- Needed: the hub on which a robot's track unit rocks, 7° each way, on a fixed pin. 200 a year.
- Datum: the middle of the track, on the pin's axis.
- Side plates: two, 6 mm thick, with inner faces at ±60 mm. Each has a 50.3 mm hole round the axis and four M8 bolts, 20 mm long, on a 72 mm circle.
- Bearings: two flanged plastic bushes, 39 mm outside and 26 mm long overall, for a 35 mm pin. Their 47 mm flanges bear on the hub's ends at ±70 mm.
- A tensioning screw, M16 with 24 mm nuts, passes square to the pin, 47 mm above its axis, in the track's middle plane.
- Load: 3.8 kN, upward at the middle.
- Mud and water; mass counts.

The hub holds two plates apart and carries two bushes in line. I turn it from 6061-T6, which weighs about 0.9 kg where steel would weigh 2.7. The load allows it: 3,826 / (2 × 35 × 26) = 2.1 MPa on the bushes.

One 39 mm bore, held to H7, runs right through and is cut in a single chucking, so the bushes line up. Spigots of 50 mm centre the plates and stand 4 mm beyond them, so the bush flanges bear on the hub alone.

The body is 90 mm across at the plates, to take M8 threads on the 72 mm circle. At that size it would foul the screw, whose underside is 39 mm from the axis. So the middle 64 mm is turned down to 50 mm, which leaves 14 mm under the screw and a 5.5 mm wall. The threads are 18 mm deep, of which the bolts use 14, or 1.75 times their diameter, as aluminium needs more than steel. Their drilled holes end about 4 mm short of the waist.

CAD program (CadQuery, mm):

```python
"""Pivot hub."""

import math
import cadquery as cq

PITCH = {3: 0.5, 4: 0.7, 5: 0.8, 6: 1, 8: 1.25, 10: 1.5, 12: 1.75, 16: 2}
LEAD_IN = 0.5
JIG_POINT, LATHE_POINT = 118, 140  # the drills' point angles
PLATE_U = 60  # inner faces of the side plates
PIVOT_BUSH = (35, 39, 26, 47, 2)
PIVOT_PCD = 72
PIVOT_HUB_D, PIVOT_SPIGOT, PIVOT_U, PIVOT_WAIST = 90, 50, 70, (50, -32, 32)
HUB_THREAD = (8, 18)


def drilled_depth(d, depth):
    return depth + 3 * PITCH[d]


def tapped_hole(d, depth, point=LATHE_POINT):
    """A blind thread under z = 0, with its core hole and the drill's point."""
    core, floor = (d - PITCH[d]) / 2, -drilled_depth(d, depth)
    tip = floor - core / math.tan(math.radians(point / 2))
    return (
        cq.Workplane("XZ")
        .polyline([(0, 0), (d / 2, 0), (d / 2, -depth), (core, -depth), (core, floor), (0, tip)])
        .close()
        .revolve(360, (0, 0, 0), (0, 1, 0))
    )


bore, spigot, flange = PIVOT_BUSH[1] / 2, PIVOT_SPIGOT / 2, PIVOT_HUB_D / 2
waist, waist_low, waist_high = PIVOT_WAIST[0] / 2, PIVOT_WAIST[1], PIVOT_WAIST[2]

hub = (
    cq.Workplane("XZ")
    .polyline([
        (bore, -PIVOT_U),
        (spigot, -PIVOT_U),
        (spigot, -PLATE_U),
        (flange, -PLATE_U),
        (flange, waist_low),
        (waist, waist_low),
        (waist, waist_high),
        (flange, waist_high),
        (flange, PLATE_U),
        (spigot, PLATE_U),
        (spigot, PIVOT_U),
        (bore, PIVOT_U),
    ])
    .close()
    .revolve(360, (0, 0, 0), (0, 1, 0))
)

# a lead-in on each edge that stands out; the waist's edges stay sharp
hub = hub.faces("<Z or >Z").edges().chamfer(LEAD_IN)
hub = (
    hub.edges("%CIRCLE")
    .filter(lambda e: e.radius() > flange - 0.01 and abs(e.Center().z) > PLATE_U - 0.01)
    .chamfer(LEAD_IN)
)

thread = tapped_hole(*HUB_THREAD, JIG_POINT).val()
for way in (1, -1):
    face = cq.Plane(origin=(0, 0, way * PLATE_U), xDir=(1, 0, 0), normal=(0, 0, way))
    hub = hub.cut(
        cq.Workplane(face)
        .polarArray(PIVOT_PCD / 2, 0, 360, 4)
        .eachpoint(lambda loc: thread.moved(loc), True)
    )

result = hub
```
